- Turns the small pull of a gauge's pressure tube into rotation of the pointer's pinion.
- Datum: its arbor's axis. Seen from the front, 0 degrees points at the pinion; anticlockwise is positive.
- Arbor seat: 1.63 mm diameter.
- Pinion: 10 teeth, module 0.3, 20 degrees, profile shift +0.4, centre 13.5 mm away. Ratio 8:1.
- Working swing 32.6 degrees. Vented, it stands at +7.4 degrees; boost turns it clockwise.
- Stops: 3 mm posts, 10.06 mm out at ±48.2 degrees, to be met at about ±19.4 degrees of swing.
- Link: 10.2 mm between pins. Its far pin rests 10.64 mm out at 98.6 degrees, and travels 1.9 to 2.7 mm depending on the tube, 2.2 mm typically. Each gauge is adjusted to suit.
- Link pin: an M1.6 screw with a 2.42 mm shoulder.
- 20,000 a year.

Travel varies from tube to tube, so the arm must be adjustable. For 32.6 degrees the arm is travel / (2 sin 16.3°), or 3.4 to 4.8 mm. A 1.7 mm slot lets the screw sit from 3.3 to 4.9 mm out, with 1.25 mm of metal beside it.

With a 4 mm arm, the link's geometry puts the tail at 164 degrees from the middle of the teeth. It is therefore cranked 16 degrees from straight, and stands nearly square to the link at low boost.

The teeth are cut as from an 80-tooth wheel with a shift of -0.4, which matches the pinion's at standard centres. The fan spans ±20.25 degrees, beyond the ±19.4 degrees between stops, and its plain flanks meet the posts.

The part is blanked from 0.8 mm C260 brass with its slot. The bore is reamed to 1.6 mm for a press fit, then the teeth are hobbed from that bore, so they run true to the arbor.

The model, in FreeCAD:

```python
"""Sector."""

import FreeCAD as App
import Part
from FreeCAD import Vector
from math import acos, cos, degrees, pi, radians, sin, tan

MODULE = 0.3
WHEEL_TEETH = 80
SHIFT = 0.4
BACKLASH = 0.02
FAN = 20.25
TAIL_TURN = 164
TAIL_W = 4.2
SECTOR_HUB = 2.6
ARM_RANGE = (3.3, 4.9)
PLATE_T = 0.8
ARBOR_SEAT = 1.6
PIN_SLOT = 1.7

ORIGIN = Vector(0, 0, 0)
Z_AXIS = Vector(0, 0, 1)


def polar(radius, angle):
    return Vector(radius * cos(radians(angle)), radius * sin(radians(angle)), 0)


def tip_radius(teeth, shift):
    return MODULE * (teeth / 2 + 1 + shift)


def plate(*curves):
    wire = Part.Wire([curve.toShape() for curve in curves])
    return Part.Face(wire).extrude(Vector(0, 0, PLATE_T))


def tooth_gap(teeth, shift):
    """One gap of a 20 degree involute gear, on +x."""
    pressure = radians(20)
    base, root = MODULE * teeth / 2 * cos(pressure), MODULE * (teeth / 2 - 1.25 + shift)
    at_base = (pi / 2 - 2 * shift * tan(pressure) + BACKLASH / MODULE) / teeth - tan(pressure) + pressure
    high = tip_radius(teeth, shift) + MODULE / 4
    flank = [polar(r, degrees(at_base + tan(acos(base / r)) - acos(base / r))) for r in (root, (root + high) / 2, high)]
    other = [Vector(p.x, -p.y, 0) for p in flank]
    bottom = Vector(root, 0, 0)
    return plate(
        Part.LineSegment(bottom, flank[0]),
        Part.Arc(*flank),
        Part.LineSegment(flank[2], other[2]),
        Part.Arc(other[2], other[1], other[0]),
        Part.LineSegment(other[0], bottom),
    )


def tail_slot(start, end, width):
    """A round-ended slot along the tail, its end centres at start and end."""
    r = width / 2
    slot = plate(
        Part.LineSegment(Vector(start, -r, 0), Vector(end, -r, 0)),
        Part.Arc(Vector(end, -r, 0), Vector(end + r, 0, 0), Vector(end, r, 0)),
        Part.LineSegment(Vector(end, r, 0), Vector(start, r, 0)),
        Part.Arc(Vector(start, r, 0), Vector(start - r, 0, 0), Vector(start, -r, 0)),
    )
    return slot.rotated(ORIGIN, Z_AXIS, TAIL_TURN)


def sector_blank():
    rim = tip_radius(WHEEL_TEETH, -SHIFT)
    low, high = polar(rim, -FAN), polar(rim, FAN)
    fan = plate(
        Part.LineSegment(ORIGIN, low),
        Part.Arc(low, Vector(rim, 0, 0), high),
        Part.LineSegment(high, ORIGIN),
    )
    hub = Part.makeCylinder(SECTOR_HUB, PLATE_T)
    # cranked: square to the link near mid-scale
    tail = tail_slot(0, ARM_RANGE[1], TAIL_W)
    blank = fan.fuse(hub).fuse(tail).removeSplitter()
    corners = [
        e
        for e in blank.Edges
        if e.BoundBox.ZLength > PLATE_T / 2
        and e.CenterOfMass.x > -SECTOR_HUB
        and abs(e.CenterOfMass.y) > MODULE
    ]
    return blank.makeFillet(PLATE_T / 2, corners)


sector = sector_blank()

gap = tooth_gap(WHEEL_TEETH, -SHIFT)
teeth = round(2 * FAN * WHEEL_TEETH / 360)
for i in range(teeth + 1):
    sector = sector.cut(gap.rotated(ORIGIN, Z_AXIS, -FAN + i * 2 * FAN / teeth))

# the screw's place sets the span
pin_slot = tail_slot(ARM_RANGE[0], ARM_RANGE[1], PIN_SLOT)
sector = sector.cut(pin_slot)

sector = sector.cut(Part.makeCylinder(ARBOR_SEAT / 2, PLATE_T))

result = sector.removeSplitter()
Part.show(result)
```
